Design the turning member of a greased laboratory valve. Each funnel has two, so 800 a year. The origin is where the 3 mm ports meet the plug's axis; front is plus.

The seat is borosilicate 3.3, tapered 1:10: 11.5 mm across at -15 mm, 13 at the origin, 14.5 at +15. A quarter turn takes the valve from open to shut, by finger and thumb, at up to 0.15 N m. The open passage is 2 mm.

Behind the seat sits a spring retainer with a 9 mm hole. Its rear face is at -25.5 mm in service and at -26.7 mm uncompressed. A clip of 0.8 mm wire, with bows 5 mm across inside, lies behind it and draws the plug in with 2 N. The clip must go on by hand and compress the spring as it does.

Liquids are acid and solvents; use is from -20 to 150 °C.

A plug that grew more than its seat would jam or back out when hot, so it is borosilicate 3.3 too. At 800 a year it pays to press it hot in one piece with its handle. The 2 mm bore is diamond drilled, taper and groove are ground, and the plug is lapped into its own barrel.

The taper runs from -12 to +16.5 mm. It stops inside the seat at the rear and stands proud at the front, so it can sink as it wears.

The handle is 36 mm long and up to 11 mm thick, parallel to the bore, so it shows the setting. At 0.15 N m its 8 mm neck sees 16 × 150 / (π × 8³) = 1.5 MPa.

The tail is 8.5 mm, with 0.25 mm of play in the retainer. Its groove is 5 mm across and 1.2 mm wide. The outer flank is flat at the bottom, at -26.3 mm, to hold the clip. Further out it is a ramp opening at -27.8 mm, which catches the clip behind the uncompressed retainer and wedges it inward.

The part in FreeCAD (millimetres):

```python
"""Plug."""

import math

import FreeCAD as App
import Part
from FreeCAD import Vector

TAPER = 1 / 20  # 1:10 on the diameter, for joints and plugs
SEAT_R, BARREL_END = 6.5, 15  # the seat narrows from 14.5 to 11.5 over 30
PLUG_BORE = 2
HANDLE_Z, HANDLE_END, HANDLE_R, HANDLE_TIP_R, NECK_R, NECK_FILLET = 28, 18, 5.5, 3.3, 4, 1
SPRING_FITTED = 8.5
WASHER_T = 1
TAIL_R, TAIL_L, TAIL_ROOT, PLUG_END = 4.25, 3, 13.5, 12  # the taper steps down to the tail inside the barrel
GROOVE_R, GROOVE_W, FLANK_R, RAMP_L = 2.5, 1.2, 3.2, 1.5
WIRE = 0.8
SPRING_START = BARREL_END + WASHER_T
SPRING_END = SPRING_START + SPRING_FITTED
CLIP_Z = -SPRING_END - WASHER_T - WIRE / 2
GROOVE_Z = CLIP_Z - WIRE / 2


def seat(z):
    """The point of the stopcock's taper at z."""
    return SEAT_R + z * TAPER, z


TAIL_END, TAIL_NECK = (TAIL_R, GROOVE_Z - TAIL_L, 1), (TAIL_R, -TAIL_ROOT, 1.5)
GROOVE = [(TAIL_R, GROOVE_Z - RAMP_L), (FLANK_R, GROOVE_Z), (GROOVE_R, GROOVE_Z, 0.3), (GROOVE_R, GROOVE_Z + GROOVE_W, 0.3),
          (TAIL_R, GROOVE_Z + GROOVE_W + RAMP_L)]
PLUG_SEAT = [(*seat(-PLUG_END), 0.8), (*seat(BARREL_END + 1.5), 0.8)]
PLUG_NECK = [(5.2, 17.5, 2), (NECK_R, 21, 4), (NECK_R, HANDLE_Z)]
HANDLE = [(HANDLE_TIP_R, -HANDLE_END, 2), (HANDLE_R, -6, 40), (HANDLE_R, 6, 40), (HANDLE_TIP_R, HANDLE_END, 2)]


def solid(profile):
    """The profile, closed along the axis."""
    return [(0, profile[0][1]), *profile, (0, profile[-1][1])]


def rounded(outline):
    """The wire of a closed outline in the YZ plane; a point's third number is its corner radius."""
    points = [Vector(0, point[0], point[1]) for point in outline]
    corners = []
    for i, point in enumerate(outline):
        corner = points[i]
        if len(point) < 3:
            corners.append((corner, None, corner))
            continue
        radius = point[2]
        back = (points[i - 1] - corner).normalize()
        ahead = (points[(i + 1) % len(points)] - corner).normalize()
        half = back.getAngle(ahead) / 2
        inward = (back + ahead).normalize()
        reach = radius / math.tan(half)
        middle = corner + inward * (radius / math.sin(half) - radius)
        corners.append((corner + back * reach, middle, corner + ahead * reach))

    edges = []
    for i, (start, middle, end) in enumerate(corners):
        if middle is not None:
            edges.append(Part.Arc(start, middle, end).toShape())
        edges.append(Part.LineSegment(end, corners[(i + 1) % len(corners)][0]).toShape())
    return Part.Wire(edges)


def turned(outline, placement=App.Placement()):
    """A closed outline revolved about the placement's z axis."""
    part = Part.Face(rounded(outline)).revolve(Vector(0, 0, 0), Vector(0, 0, 1), 360)
    return part.transformed(placement.toMatrix())


def seams(part):
    """The edges along which branches run into a wall."""
    return [e for e in part.Edges if isinstance(e.Curve, Part.BSplineCurve)]


def plug_blank(groove, taper):
    across = App.Placement(Vector(0, 0, HANDLE_Z), App.Rotation(Vector(1, 1, 1), 120))  # z along X, y along Z
    body = turned(solid([TAIL_END, *groove, TAIL_NECK, *taper, *PLUG_NECK]))
    blank = body.fuse(turned(solid(HANDLE), across))
    return blank.makeFillet(NECK_FILLET, seams(blank))


bore = Part.makeCylinder(PLUG_BORE / 2, 4 * SEAT_R, Vector(-2 * SEAT_R, 0, 0), Vector(1, 0, 0))
plug = plug_blank(GROOVE, PLUG_SEAT).cut(bore)

result = plug
Part.show(result)
```
